Users of a robot arm want to bolt a camera or a lamp above its forearm. This piece gives them the place for it, ahead of the elbow housing. Heights count from its seat on the housing, lengths forward from the elbow axis.

- Seat: a milled pad, 64 mm wide, from 10 mm behind the elbow axis, where a 3 mm step rises, to 106 mm forward, with four M6 threads at 15 and 95 mm, 20 mm either side of the middle.
- Accessory: up to 2 kg on two M5 threads, 236 mm forward and 48 mm apart.
- Under it the forearm turns about an axis 68 mm below the seat and sweeps a 65 mm radius.
- The arm's jerks may triple the weight.
- It sits at hand height, so no sharp edges.
- 200 a year.

Only 3 mm separates the seat's plane from the turning forearm, so nothing may hang below the seat, and all the depth has to go upward. I make an upturned tray, 260 mm long, 84 mm wide and 32 mm high, sand-cast in A356 with walls and roof of 6 mm.

With the weight tripled, 2 kg on a 141 mm lever beyond the front screws gives 8.3 N m, and about 3 MPa in the tray. The walls are therefore set by casting, not by load.

The front end slopes down over 40 mm, and its first 26 mm stay solid, as the root of two round bosses with the M5 threads, 9 mm deep. Spot faces cut into the slope itself would lie 16 mm below the tray's top, where a flat foot can't reach them. So the bosses rise to 34 mm above the seat, and are milled flat there, 18 mm wide. That is 2 mm above the tray's cast top, so a flat foot clears it and needs no spacers. Four bosses, joined to the side walls, carry the M6 screws, and their heads sink below the top. The underside is faced flat, and tumbling rounds the edges.

CAD program (FreeCAD, mm):

```python
"""Shelf. The origin lies on the elbow axis: x counts rearward, so forward is -x, and z counts upward, with the seat at z = 188."""

import math
import FreeCAD as App
import Part
from FreeCAD import Vector

DRAFT = 1.5  # degrees, on all castings
SLOPE = math.tan(math.radians(DRAFT))
STOCK = 3  # left on cast faces that are machined
PITCH = {3: 0.5, 4: 0.7, 5: 0.8, 6: 1, 8: 1.25, 10: 1.5, 12: 1.75, 16: 2}
CLEAR = {3: 3.4, 4: 4.5, 5: 5.5, 6: 6.6, 8: 9, 10: 11, 12: 13.5, 16: 18}
SINK = {3: 6.5, 4: 8, 5: 10, 6: 11, 8: 15, 10: 18, 12: 20}  # counterbores for socket screws


def both(points):
    return [(x, side * y) for x, y in points for side in (1, -1)]


SHELF_X, SHELF_HALF, SHELF_Z, SHELF_TOP, SHELF_NOSE = (-252, 8), 42, 188, 220, -212
SHELF_SCREWS, SHELF_PLUGS = both([(-95, 20), (-15, 20)]), both([(-236, 24)])
SHELF_BOSS_R, SHELF_BOSS_TOP = 9, 222  # the accessory's flat foot rests on two bosses, clear of the cast top


def corners(x0, x1, half, r):
    """Centres of the corner rounds of a rectangle, anticlockwise."""
    return [(x0 + r, r - half), (x1 - r, r - half), (x1 - r, half - r), (x0 + r, half - r)]


def belted(centres, r, z):
    """The outline of a band round circles of radius r, given anticlockwise."""
    touch = []
    for (x0, y0), (x1, y1) in zip(centres, centres[1:] + centres[:1]):
        touch.append(math.atan2(y1 - y0, x1 - x0) - math.pi / 2)

    def on(centre, a):
        return Vector(centre[0] + r * math.cos(a), centre[1] + r * math.sin(a), z)

    edges = []
    for k, c in enumerate(centres):
        come, go = touch[k - 1], touch[k]
        edges.append(Part.makeCircle(r, Vector(c[0], c[1], z), Vector(0, 0, 1), math.degrees(come), math.degrees(go)))
        edges.append(Part.makeLine(on(c, go), on(centres[(k + 1) % len(centres)], go)))
    return Part.Wire(edges)


def drafted(centres, r, z, height):
    """A prism on the band at height z, up or down, which narrows as it leaves it."""
    end = belted(centres, r - abs(height) * SLOPE, z + height)
    return Part.makeLoft([belted(centres, r, z), end], True, True)


def boss(x, y, z, r, height):
    """A round cast boss, r at its free end, standing up from z."""
    return Part.makeCone(r + height * SLOPE, r, height, Vector(x, y, z))


def cutter(x, y, top, *steps):
    """A stepped round hole from the top down: (diameter, depth), ..."""
    cylinders = [Part.makeCylinder(d / 2, depth, Vector(x, y, top - depth)) for d, depth in steps]
    return cylinders[0].multiFuse(cylinders[1:]).removeSplitter()


def spot_tapped(x, y, z, m, depth, spot, above):
    return cutter(x, y, z + above, (spot, above), (m, above + depth), (round(m - PITCH[m], 1), above + depth + 3 * PITCH[m]))


def sunk(x, y, z, m, above, below):
    """Counterbore and clearance hole, with z under the screw's head."""
    return cutter(x, y, z + above, (SINK[m], above), (CLEAR[m], above + below))


def across(points, half):
    """A side view (x, z), drawn out to both sides."""
    wire = Part.makePolygon([Vector(x, -half, z) for x, z in points + points[:1]])
    return Part.Face(wire).extrude(Vector(0, 2 * half, 0))


def shelf_body():
    low = SHELF_Z - STOCK
    body = drafted(corners(SHELF_X[0], SHELF_X[1], SHELF_HALF, 6), 6, low, SHELF_TOP - low)
    body = body.cut(across([(SHELF_X[0] - 1, SHELF_Z + 12), (SHELF_NOSE, SHELF_TOP), (SHELF_NOSE, SHELF_TOP + 1), (SHELF_X[0] - 1, SHELF_TOP + 1)], SHELF_HALF + 1))
    for x, y in SHELF_PLUGS:
        body = body.fuse(boss(x, y, SHELF_Z + 12, SHELF_BOSS_R, SHELF_BOSS_TOP + STOCK - SHELF_Z - 12))
    return body.removeSplitter()


def shelf_room():
    low = SHELF_Z - STOCK
    room = drafted(corners(SHELF_NOSE - 14, SHELF_X[1] - 6, SHELF_HALF - 6, 5), 5, low - 1, SHELF_TOP - 5 - low)
    room = room.cut(across([(SHELF_X[0], SHELF_Z + 5), (SHELF_NOSE + 2, SHELF_TOP - 6), (SHELF_NOSE + 2, SHELF_TOP), (SHELF_X[0], SHELF_TOP)], SHELF_HALF))
    for x, y in SHELF_SCREWS:
        room = room.cut(drafted([(x, y), (x, 2 * y)], 9, SHELF_TOP, low - SHELF_TOP - 2))
    return room


def shelf_casting():
    return shelf_body().cut(shelf_room())


shelf = shelf_casting()
# the seat is machined flat
shelf = shelf.cut(Part.makeBox(SHELF_X[1] - SHELF_X[0] + 2, 2 * SHELF_HALF + 2, STOCK + 1, Vector(SHELF_X[0] - 1, -SHELF_HALF - 1, SHELF_Z - STOCK - 1)))
for x, y in SHELF_SCREWS:
    shelf = shelf.cut(sunk(x, y, SHELF_TOP - 7, 6, 8, 28))
for x, y in SHELF_PLUGS:
    shelf = shelf.cut(spot_tapped(x, y, SHELF_BOSS_TOP, 5, 9, 2 * SHELF_BOSS_R + 4, STOCK + 1))  # mills the whole boss flat

result = shelf.removeSplitter()
Part.show(result)
```
